- A rocking beam carries two pairs of road wheels inside a rubber track. Its belly needs a rubbing strip for when a stone lifts the track between the wheels.
- Datum: the beam's flat belly, midway between the axles, which are 280 mm apart.
- The road wheels, 110 mm across, hold the track down under the axles.
- The track's running face lies 28.7 mm below the belly. Two rows of horns stand 22 mm up from it, 28 mm apart.
- The beam's web is 20 mm wide, but its pivot boss is 48 mm wide, and the boss's underside is 11.3 mm above the belly. The horns must not hit it.
- Sliding on steel cores at up to 12 km/h, both ways, in grit and water.
- 60 a year, replaceable.

Near the axles the wheels hold the track down, so the strip covers only the middle 220 mm between them. It is as wide as the web, 20 mm, and passes between the horns with 4 mm on each side.

Height decides whether it works. At 14 mm it meets the track after a lift of 14.7 mm. The horn tips are then 3.3 mm short of the pivot boss, which is also the wear the strip can give. Making it much taller would have it rubbing over every small stone.

The ends slope at 30°, to lead the cores on gently from either side. Two M5 countersunk screws, 130 mm apart, lie 3 mm under the face, so they come up only as the strip wears out.

Acetal slides on wet steel without grease. It is milled from strip.

The part in CadQuery (millimetres):

```python
"""Bogie skid. The track's cores slide on it when a stone lifts them, before the horns reach the bogie's boss."""

import math
import cadquery as cq

CLEAR = {3: 3.4, 4: 4.5, 5: 5.5, 6: 6.6, 8: 9, 10: 11, 12: 13.5, 16: 17.5, 20: 22}  # ISO 273, medium
SINK = 2.24  # ISO 10642 head, in diameters
BOGIE_WEB = 20
SKID = (220, 14)
SKID_SCREWS = 130
SKID_SINK = 3


def skid_bar(size, ramp):
    """It runs between the two rows of horns; z points down."""
    half, high = size[0] / 2, size[1]
    lead = high / math.tan(math.radians(ramp))
    return (
        cq.Workplane("XZ")
        .polyline([(-half, 0), (half, 0), (half - lead, high), (lead - half, high)])
        .close()
        .extrude(BOGIE_WEB / 2, both=True)
    )


skid = (
    skid_bar(SKID, 30)
    .copyWorkplane(cq.Workplane("XY", origin=(0, 0, SKID[1])))
    .pushPoints([(-SKID_SCREWS / 2, 0), (SKID_SCREWS / 2, 0)])
    .cskHole(CLEAR[5], 2 * (SINK * 2.5 + SKID_SINK), 90)
)

result = skid
```
